Job: keep a robot's upper neck bearing in its housing and end the head's turning before its wires are strained. One per robot, 300 a year.

Heights count from the housing's flange face, which is 66 mm in diameter. The bearing lies 0.2 mm below it. Its outer ring measures 37 mm outside, its turning inner ring 28.8 mm. Four M4 screws on a 56 mm circle, at 45° to the x axis, pass the flange into the frame.

A gear turns above. Its 28.5 mm boss reaches down to the inner ring, and its underside is 4 mm up within a diameter of 47 mm, and 9 mm up outside it. From it hangs a hardened 3 mm pin at radius 20.5 mm, which ends 1 mm above the flange and points to -x when the head looks ahead. It must be stopped 50° to each side. The stalled drive gives 4.5 N m. A servo stands 40 mm from the axis.

Both jobs fit in one flat ring, since the pin already reaches down to the flange. It is 3 mm S235, laser-cut, tumbled and zinc-plated. That thickness leaves 1 mm under the gear and lets the pin engage by 2 mm. The screws' button heads, 7.6 mm wide and 2.2 mm high, reach 5.2 mm up, but stand 0.7 mm outside the gear's low middle.

The 32 mm bore laps the bearing's outer ring by 2.5 mm all round and clears both the inner ring and the gear's boss. The outside is 68 mm, just over the flange.

The stop is an arc slot 3.6 mm wide at radius 20.5 mm. Its length allows for the pin's 0.3 mm side play, so contact comes at 50°. The stalled drive presses with 4.5 / 0.0205 = 220 N, or 220 / (3 x 2) = 37 MPa on the slot's end. Between slot and bore 2.7 mm of steel remain, and more than 3 mm between the slot and the nearest 4.5 mm screw holes.

The part in build123d (millimetres):

```python
"""Neck retainer."""

import math
from build123d import *

NECK_D = 66


def circle(diameter, count, start=0):
    return [(diameter / 2 * math.cos(a), diameter / 2 * math.sin(a)) for a in (math.radians(start + k * 360 / count) for k in range(count))]


CLEARANCE = {3: 3.4, 4: 4.5, 5: 5.5, 6: 6.6, 8: 9}
NECK_RANGE = 45
OVERRUN = 5
RETAINER_T = 3
NECK_SCREWS = circle(56, 4, 45)
NECK_PIN_R = 20.5
NECK_PIN_D = 3


def holes(points, diameter):
    """Round holes in the sketch that is being built."""
    with Locations(*points):
        Circle(diameter / 2, mode=Mode.SUBTRACT)


def stop_slot(radius, middle, travel, pin):
    """The arc slot in which a stop pin has that travel."""
    half = travel / 2 - math.degrees(0.3 / radius)
    with BuildSketch() as slot:
        SlotArc(Edge.make_circle(radius, start_angle=middle - half, end_angle=middle + half), pin + 0.6)
    return slot.sketch


with BuildPart() as retainer:
    with BuildSketch():
        Circle(NECK_D / 2 + 1)
        holes([(0, 0)], 32)
        holes(NECK_SCREWS, CLEARANCE[4])
        add(stop_slot(NECK_PIN_R, 180, 2 * (NECK_RANGE + OVERRUN), NECK_PIN_D), mode=Mode.SUBTRACT)
    extrude(amount=RETAINER_T)

result = retainer.part
```
